We need something to hold the front bearing of a servo motor in its bracket against a rearward push on the shaft of 980 N. Datum: the rear face of the bearing's outer ring, on the axis.

The ring is 80 mm outside; its rubber seal lies inside 69.8 mm and must not be pressed. The bracket's hub ends 0.3 mm in front of the datum. Once the rotor is in place nobody can reach the rear side, so four M4 screws come from the front, on a 90 mm circle at 45°. They are tightened to 2 N m, and their ends reach 4 mm behind the datum.

A 50 mm shaft collar turns inside. The rotor turns 5.5 mm behind the datum. The coils' supports begin 54.2 mm from the axis and need 3 mm of clearance. Make 10,000 a year.

The screws come from the front and nothing can hold a nut behind, so the threads belong in the part itself. A flat ring of S355 does it: blanked, drilled, tapped and zinc plated.

It is 4 mm thick, which uses the screws to their ends and leaves 1.5 mm to the rotor. The bore of 70 mm laps the bearing's outer ring by 5 mm and stays off the seal. The outside of 102 mm leaves 4 mm of steel beyond each thread and 3.2 mm to the coils' supports.

Because the hub ends 0.3 mm short, the ring bears on the bearing and not on the casting. The push is 980 / 4 = 245 N a screw. Each is preloaded with about 2 / (0.2 × 0.004) = 2,500 N, so the bearing stays clamped.

CAD program (CadQuery, mm):

```python
"""Bearing retainer."""

import cadquery as cq

RETAINER_D, RETAINER_BORE, RETAINER_T, RETAINER_CIRCLE = 102, 70, 4, 90

result = (
    cq.Workplane("XY")
    .circle(RETAINER_D / 2)
    .circle(RETAINER_BORE / 2)
    .extrude(RETAINER_T)
    .faces(">Z")
    .workplane(origin=(0, 0, RETAINER_T))
    .polarArray(RETAINER_CIRCLE / 2, 45, 360, 4)
    .hole(4)
)
```
